This part separates the two poles of a variable vacuum capacitor and forms the middle of its vacuum wall.

- Each end takes a copper sleeve whose edge is 159.6 mm outside and 158 mm inside. The two edges face each other 87 mm apart on one axis.
- The joints must be vacuum tight for life and centre the sleeves.
- Joining reaches about 780 °C, where each sleeve has grown by over 2 mm in diameter. A 450 °C bake follows.
- 30 kV peak at test between the sleeves, with at least 80 mm of surface between them on the air side.
- The largest electrode inside is 146.5 mm across. The finished unit must stay within 200 mm.
- The atmosphere presses the ends together with 2.0 kN.
- 1,000 a year.

Alumina insulates at 30 kV and stands the braze and the bake. The tube is pressed isostatically, fired and glazed, and its ends are ground, because firing alone won't hold a brazing fit.

The bore is 154 mm, which leaves 3.75 mm round the largest electrode. The outside is 170 mm, an even 8 mm wall. A length of 90 mm gives the air-side surface with 10 mm to spare.

Each end has a ground recess, 159.66 mm across and 1.5 mm deep. It centres the sleeve with 0.03 mm a side when cold, and the copper tightens in it as it heats. The two recess floors are 87 mm apart. They are metallised and nickel plated so that the filler wets them.

The 2.0 kN lands on a sleeve edge of about 400 mm², so the ceramic sees 5 MPa in compression. The outer corners have 0.5 mm chamfers against chipping.

The model, in build123d:

```python
"""Insulator. A ground recess in each end centres a housing; its thin edge only tightens there as it heats for the braze."""

from build123d import *

BRAZE_GAP = 0.06
EDGE = 0.5
CERAMIC_D = 170
CERAMIC_H = 90
CERAMIC_BORE = 154
SEAL_D = 159.6
RECESS_D, RECESS_H = SEAL_D + BRAZE_GAP, 1.5


def section(*steps):
    """Half section of a round piece, from steps of (bore, diameter, lower z, upper z)."""
    with BuildSketch() as half:
        for bore, d, low, high in steps:
            with Locations((bore / 2, low)):
                Rectangle((d - bore) / 2, high - low, align=Align.MIN)
    return half.sketch


stock = 0

with BuildPart() as piece:
    with BuildSketch(Plane.XZ) as half:
        add(section((CERAMIC_BORE, CERAMIC_D, -stock, CERAMIC_H + stock)))
        chamfer(half.vertices().group_by(Axis.X)[-1], EDGE + stock)
        for z in -stock, CERAMIC_H - RECESS_H + stock:
            add(section((0, RECESS_D - 2 * stock, z, z + RECESS_H)), mode=Mode.SUBTRACT)
    revolve()

result = piece.part
```
